The underside of a clamping plate is closed by this part, which keeps the grease in and forms the lower guide for sliding jaws and wedges. It lies in a recess of 50 × 102 mm with 7 mm corner radii, 3.9 mm deep, and must not touch the machine table. From the recess's centre, M4 threads for countersunk screws with 9 mm heads are at x = ±18, y = ±44. Studs in 16 mm bores pass at x, y = ±26. A stop block's tenon, 10 × 4.6 mm and 3 mm long, comes down at x = 0, y = 42.8 and needs to be held there. The clamping forces go upward into the housing, but each wedge tries to turn with its screw and presses down here with about 0.8 kN near x = ±14. Coolant runs past the studs. Yearly need: 1,000.

A flat, lightly loaded guide can be S355 plate: laser-cut, countersunk, ground flat and blackened. One thickness, 3.6 mm, keeps it to a single sheet and leaves 0.3 mm of air above the table.

The outline is 49 × 101 mm, 0.5 mm smaller than the recess all round, so it clears the fillet at the recess's edge. The stud bores overlap the long sides, so four notches of 8.2 mm radius let studs and coolant pass.

The tenon gets a through slot of 10.4 × 5 mm, 0.2 mm of play a side, which a laser cuts with the outline. The screws sit at the centres of the 6.5 mm corner radii. Their countersinks are about 2.25 mm deep and leave a straight land of 1.35 mm, so the edge under the head isn't sharp.

CAD program (build123d, mm):

```python
"""Bottom cover."""

from build123d import *

CLEAR = 0.2  # a side, on loose fits
GRID = 52
STUD_D = 16
WEDGE_L = 14
NOSE_Y = 26.5
WEDGE_END = NOSE_Y + WEDGE_L
BLOCK_T = 4.6
TENON_W = 10
COVER_W, COVER_L, COVER_T, COVER_R = 49, 101, 3.6, 6.5
SCREW_SPAN_X, SCREW_SPAN_Y = COVER_W - 2 * COVER_R, COVER_L - 2 * COVER_R
SCREW_HOLE_D, SCREW_SINK_D = 4.5, 9
STUDS = GridLocations(GRID, GRID, 2, 2).locations
SCREWS = GridLocations(SCREW_SPAN_X, SCREW_SPAN_Y, 2, 2).locations

# Origin in the middle of the outer face
with BuildPart() as cover:
    with BuildSketch():
        RectangleRounded(COVER_W, COVER_L, COVER_R)
        with Locations(STUDS):
            Circle(STUD_D / 2 + CLEAR, mode=Mode.SUBTRACT)
        with Locations((0, WEDGE_END + BLOCK_T / 2)):
            Rectangle(TENON_W + 2 * CLEAR, BLOCK_T + 2 * CLEAR, mode=Mode.SUBTRACT)
    extrude(amount=COVER_T)
    with Locations(-Plane.XY), Locations(SCREWS):
        CounterSinkHole(SCREW_HOLE_D / 2, SCREW_SINK_D / 2, counter_sink_angle=90)

result = cover.part
```
